The right hand of a toy robot grips a pencil, 7 to 8 mm thick, between its first finger and this thumb, which a child swings open by 45° and which then stays where it is put. It turns on a slightly tapered peg, 3.6 mm at the tip and 3.9 mm at the root, whose axis is the datum; ribs at the root side and the palm's floor lie 6.7 mm apart along it, with an O-ring of 4 × 1.5 mm on that floor to give friction. The finger's side lies 4.4 to 4.7 mm beside the axis, from about 7 to 18 mm ahead, and the edge of the palm's wall stops the opening. It should survive a 70 N pull along its length; 100,000 a year.

Friction comes from squeezing the O-ring, so the eye's height is the size that matters. At 5.5 mm it leaves 1.2 mm of the 6.7 mm for the 1.5 mm ring, which squeezes it by 0.3 mm, or a fifth. An eye of 5.4 mm would squeeze it by only 0.2 mm, or 13%; with ±0.08 mm on the ring and ±0.05 mm on each of three mouldings, 0.23 mm can be lost, which would leave that thumb loose but still grips this one. Only the eye reaches the ribs: the neck's top lies 0.1 mm lower, clear of the hand's back. The eye's hole follows the peg's taper with 0.2 mm of play, so the ring and ribs set the friction and the peg doesn't.

From the 8 mm eye a 6 mm neck passes the palm's wall and widens to a rounded tip, 17.5 mm from the axis. The tip's side lies 4.3 mm out, just short of the finger, so the thumb comes to rest on it a degree or two past straight. A hollow of 8 mm diameter in that side, about 9 mm ahead of the axis, seats the pencil.

The thumb is ABS, cored from underneath to keep its walls even. About 22 mm² remain at both eye and neck, so 70 N gives roughly 3 MPa. Rounded edges suit small hands.

The model, in CadQuery:

```python
"""Right thumb."""

import math
import cadquery as cq

BOSS_DRAFT = 0.6
GAP = 0.1
HEAD_DRAFT = 1.5
HAND_SPLIT = -2.5
PALM_BOTTOM = -11
HAND_WALL = 1.6
PALM_FLOOR = PALM_BOTTOM + 0.2 + HAND_WALL
THUMB_HOLLOW, PENCIL_D = (6.4, -9.2), 8  # in the face that meets the first finger
THUMB_PEG_D, THUMB_EYE_D, THUMB_NECK, THUMB_W = 3.6, 8, 6, -6
THUMB_RING = (4, 1.5, 1.2)  # O-ring: bore, cord, squeezed height


def rise(length, angle):
    return abs(length) * math.tan(math.radians(angle))


def rect(a0, a1, b0, b1, radius=0):
    """A rectangle between two corners, its corners rounded."""
    outline = cq.Sketch().push([((a0 + a1) / 2, (b0 + b1) / 2)]).rect(a1 - a0, b1 - b0).reset()
    return outline.vertices().fillet(radius).reset() if radius else outline


def slab(start, end, outline, lean):
    """An outline extruded along z; its sides lean in from the start by the draft angle."""
    return cq.Workplane("XY", origin=(0, 0, start)).placeSketch(outline).extrude(end - start, taper=lean)


def rod(start, end, spot, d, lean):
    """A boss, peg or hole along z, d across at its start."""
    length = abs(end - start)
    way = cq.Vector(0, 0, math.copysign(1, end - start))
    return cq.Workplane(obj=cq.Solid.makeCone(d / 2, d / 2 - rise(length, lean), length, cq.Vector(*spot, start), way))


def pillow(outline, start, end, edge, lean):
    """A drafted block along z whose far edges are rounded."""
    return slab(start, end, outline, lean).faces(">Z" if end > start else "<Z").edges().fillet(edge)


def thumb_half(eye_end, end, tip):
    """The eye, neck and head on one side of the parting plane."""
    return (
        rod(THUMB_W, eye_end, (0, 0), THUMB_EYE_D, BOSS_DRAFT)
        .union(slab(THUMB_W, end, rect(-THUMB_NECK / 2, THUMB_NECK / 2, -9, 0), BOSS_DRAFT))
        .union(pillow(rect(-4, 4, -12, -7, 2.2), THUMB_W, tip, 1.8, HEAD_DRAFT))
        .union(pillow(rect(-4.3, 4.3, -17.5, -10.6, 2.6), THUMB_W, tip + math.copysign(0.2, tip - THUMB_W), 2.3, HEAD_DRAFT))
    )


def make_left_thumb():
    """About its pivot, pointing to -y; an O-ring on the palm's floor presses it against the ribs of the hand's peg. Its hollow closes round a pencil, and holds it against the first finger."""
    top, floor = HAND_SPLIT - GAP, PALM_FLOOR + THUMB_RING[2]
    # The eye alone rises to the ribs; the neck stays clear of the hand's back
    thumb = thumb_half(HAND_SPLIT, top, top + 0.2).union(thumb_half(floor, floor, PALM_BOTTOM - 0.4))
    for end in (0, PALM_BOTTOM - 1):
        thumb = thumb.cut(rod(THUMB_W, end, THUMB_HOLLOW, PENCIL_D, -BOSS_DRAFT))
    thumb = thumb.cut(slab(PALM_BOTTOM - 1, top - 1.8, rect(-1.8, 1.1, -15, -4.6, 1.2), HEAD_DRAFT))
    return thumb.cut(rod(PALM_BOTTOM + 0.4, 3.6, (0, 0), THUMB_PEG_D + 2 * GAP, -BOSS_DRAFT))


result = make_left_thumb().mirror("YZ")
```
